Along each side of a firefighting robot, the deck needs a downward edge that presses a sealing strip against the hull's wall; 120 are needed a year. The deck is 2 mm aluminium 5052 with 2 mm inner bends, its top follows (425, 309), (275, 385), (-30, 385) and (-44, 382) in mm rearward and up, and its side edge lies 217.6 mm from the robot's middle. The wall ends 408 mm rearward, its outer face is at 214 mm, its rubber strip is 2 mm thick and must be squeezed to 1.6 mm, and the wall offers M6 threads at (130, 368) and (365, 320) against rain and hose spray. The deck stays on, bedded in sealant on the top edge of the 3 mm thick wall.

A flange folded from the deck itself would be the usual answer, but this edge changes direction twice, and a brake folds only along straight lines. So the skirt is a separate flat strip, laser cut and welded under the deck's edge. It is 5052 like the deck, which welds well.

The squeezed strip ends at 215.6 mm and the deck's edge is at 217.6 mm, so 2 mm sheet fills the space and finishes flush. The top edge follows the deck's underside, with 2 mm radii that fit its inner bends and keep the weld gap small. It stops at (407, 318), 20 mm short of the deck's rear end, to stay on the wall.

The skirt is 28 mm deep. That puts the screws 17 mm below the deck's top, with room for their heads and for rubber on both sides of each hole. The holes are 7 mm for M6, to absorb some welding distortion. The lower corners are rounded to 2 mm for hands.

Two screws 240 mm apart wouldn't squeeze the whole of a solid rubber strip to 1.6 mm. At 20% squeeze, solid rubber with a modulus of about 3 MPa pushes back with 0.6 MPa. Even from a stiff weld, that would bend the lower edge of the 2 mm sheet out by 0.6 x 28^4 / (8 x 70,000 x 2^3 / 12) = 1.0 mm, and the squeeze is only 0.4 mm. So the strip's designer is asked for soft closed-cell EPDM sponge, ASTM D1056 grade 2A1, still 2 mm thick. It pushes back with at most 0.035 MPa at 25% squeeze, which bends the lower edge out by 0.06 mm and leaves 0.34 mm of squeeze there. The deck's edge could turn by another 0.7 degrees before the strip came loose.

Sponge doesn't stop a screw from pulling the thin skirt in. So the strip is also asked to have a 13 mm hole at each screw, for a plain M6 washer, 12 mm wide and 1.6 mm thick, that lies in sealant between wall and skirt. At least 6.5 mm of sponge remains above and below it. The sealant under the deck is a second barrier, and runs unbroken along the wall, over the full 3 mm of its top edge.

The model, in build123d:

```python
"""Deck skirt, drawn flat: x is rearward and y is up on the robot; z = 0 is the middle of the sheet, 216.6 mm from the robot's middle."""

import math
from build123d import *

def toward(start, length, degrees):
    return (start[0] + length * math.cos(math.radians(degrees)), start[1] + length * math.sin(math.radians(degrees)))


SKIN = 2
DECK_Z = 385
NOSE_KNEE = (-30, DECK_Z)
NOSE_SLOPE = 11.3
TAIL_KNEE, TAIL_SLOPE, TAIL_LENGTH = (275, DECK_Z), 27, 168
SKIRT_DEPTH = 28
SKIRT_SCREW_DROP = 17
SEAM = 14


def under_nose(along, drop):
    return toward(toward(NOSE_KNEE, -along, NOSE_SLOPE), drop, NOSE_SLOPE - 90)


def under_tail(along, drop):
    return toward(toward(TAIL_KNEE, along, -TAIL_SLOPE), drop, -TAIL_SLOPE - 90)


SKIRT_END = under_tail(TAIL_LENGTH - 20, 0)
SKIRT_SCREWS = [*(under_nose(a, SKIRT_SCREW_DROP) for a in (392, 242, 48)), (130, DECK_Z - SKIRT_SCREW_DROP), under_tail(110, SKIRT_SCREW_DROP)]


def outline(*corners):
    """A polygon; a third number rounds that corner."""
    with BuildSketch(mode=Mode.PRIVATE) as sketch:
        points = [c[:2] for c in corners]
        area = sum(a[0] * b[1] - b[0] * a[1] for a, b in zip(points, points[1:] + points[:1]))
        Polygon(*(points if area > 0 else points[::-1]), align=None)
        for x, y, radius in (c for c in corners if len(c) == 3):
            fillet(sketch.vertices().sort_by_distance((x, y, 0))[0], radius)
    return sketch.sketch


def inset(line, distance):
    """The line that runs at a distance to the left of another."""
    points = [Vector(*p) for p in line]
    lefts = [(b - a).normalized().rotate(Axis.Z, 90) for a, b in zip(points, points[1:])]
    moved = [p + (a + b) * (distance / (1 + a.dot(b))) for p, a, b in zip(points, lefts[:1] + lefts, lefts + lefts[-1:])]
    return [(p.X, p.Y) for p in moved]


def discs(points, d):
    with BuildSketch(mode=Mode.PRIVATE) as sketch:
        with Locations(*[p[:2] for p in points]):
            Circle(d / 2)
    return sketch.sketch


def skirt_of(t, *line, hole=7):
    top, bottom = inset(line, SKIN), inset(line, SKIN + SKIRT_DEPTH)
    with BuildPart() as skirt:
        with BuildSketch():
            add(outline(top[0], *[(*p, SKIN) for p in top[1:-1]], top[-1], *[(*p, 2) for p in bottom[::-1]]))
            add(discs(SKIRT_SCREWS, hole), mode=Mode.SUBTRACT)
        extrude(amount=t / 2, both=True)
    return skirt.part


result = skirt_of(SKIN, SKIRT_END, TAIL_KNEE, NOSE_KNEE, under_nose(SEAM, 0))
```
